- Job: keeps the inner rings of two matched angular-contact bearings apart on a robot's tool spindle, so that clamping them gives the preload they were ground for.
- The spindle is 25 mm in diameter.
- The outer rings stand against the two faces of a 4 mm shoulder in the housing. Each shoulder differs slightly from the next.
- The inner rings' faces reach from 25 to about 31.6 mm in diameter; the outer rings begin there.
- The housing's bore round the spacer is 41 mm and stands still while the spindle turns.
- An M5 end screw clamps the row with up to 7 kN.
- Runs in grease.
- 200 a year.

With matched bearings the preload is right only if the inner and outer rings stand equally far apart. The spacer's length is therefore not a free size: it is ground to the housing's own shoulder, nominally 4 mm. Any error goes straight into the preload, as play or as heat.

It is turned from 42CrMo4 as a thin ring with a little spare length, then ground. The bore is 25.2 mm, so it slips over the spindle and lies flat between the rings without being guided by the shaft. The outside is 31 mm. That covers nearly the whole face of the inner rings and stays off the outer ones. The clamp force of 7 kN on this 256 mm² face gives only 27 MPa, so the length holds.

The model, in CadQuery:

```python
"""Flange spacer. z runs outward along the spindle from the wrist's centre, so the ring lies from 44 to 48."""

import cadquery as cq

LARGE_ANGULAR = (25, 47, 12)
FLANGE_BEARINGS = (32, 48)

start = FLANGE_BEARINGS[0] + LARGE_ANGULAR[2]

# ground as long as the housing's shoulder, so that the clamped pair has its preload
result = (
    cq.Workplane("XY", origin=(0, 0, start))
    .circle(31 / 2)
    .circle(25.2 / 2)
    .extrude(FLANGE_BEARINGS[1] - start)
)
```
